Cable glands on a flameproof box are closed by a bolted bell mouth. Its two M12 bolts need something to pull against on the gland's steel socket. That is your part; we use 1,200 a year, four on each transformer.

Measure from the socket's open end, on its axis. The socket is 120 mm in diameter over its last 15 mm, and then steps out to 134 mm. It can be welded. The bell mouth has two holes 168 mm apart, on opposite sides, and stands 4 mm off the socket's end. The bolts are 50 mm long and may run on past your part.

The worst load is the water test, 1.5 MPa on the socket's 100 mm bore. The gland is opened underground, so the threads must last.

The test pushes with 1.5 × π × 50² = 11.8 kN, or 5.9 kN a bolt. I use one S235 plate round the socket, with an ear for each bolt. Loose nuts behind it would be awkward to hold underground, so the ears are tapped M12.

The plate is 15 mm thick. It fills the stepped end exactly and rests on the 134 mm shoulder, and its threads are 15 mm long. From bolt to socket the lever is 24 mm; on the 87 mm wide root of the ear that makes about 43 MPa.

The outline is laser cut: a 146 mm round that tapers to ears of 16 mm radius, 200 mm over both. The taper puts width where the bending is, and a full disc of 200 mm would only add weight.

The bore is 120.5 mm, so the plate slips over the socket for welding. The ears are drilled and tapped afterwards in a jig, because the seam could pull finished holes out of place.

CAD program (CadQuery, mm):

```python
"""Gland flange. z = 0 rests on the socket's shoulder, 15 mm behind its open end; +z points out of the socket."""

from math import sqrt
import cadquery as cq

WELD_PLAY = 0.5  # of a piece that is set into another for welding
SOCKET_SPIGOT = 120
GLAND_FLANGE_D, GLAND_FLANGE_T, GLAND_BOLTS, GLAND_EAR_R = 146, 15, 168, 16


def centred(count, pitch):
    return [(k - (count - 1) / 2) * pitch for k in range(count)]


GLAND_HOLES = [(0, y) for y in centred(2, GLAND_BOLTS)]


def two_ears(d):
    """A round of diameter d, drawn out along +y and -y to the ears."""
    big, small, length = d / 2, GLAND_EAR_R, GLAND_BOLTS / 2
    up = (big - small) / length
    out = sqrt(1 - up**2)
    big_x, big_y = big * out, big * up
    ear_x, ear_y = small * out, length + small * up
    return (
        cq.Workplane("XY")
        .moveTo(big_x, big_y)
        .lineTo(ear_x, ear_y)
        .threePointArc((0, length + small), (-ear_x, ear_y))
        .lineTo(-big_x, big_y)
        .threePointArc((-big, 0), (-big_x, -big_y))
        .lineTo(-ear_x, -ear_y)
        .threePointArc((0, -length - small), (ear_x, -ear_y))
        .lineTo(big_x, -big_y)
        .threePointArc((big, 0), (big_x, big_y))
        .close()
    )


flange = (
    two_ears(GLAND_FLANGE_D)
    .extrude(GLAND_FLANGE_T)
    .faces(">Z")
    .workplane(origin=(0, 0, 0))
    .hole(SOCKET_SPIGOT + WELD_PLAY)
    .faces(">Z")
    .workplane(origin=(0, 0, 0))
    .pushPoints(GLAND_HOLES)
    .hole(12)  # tapped M12
)

result = flange
```
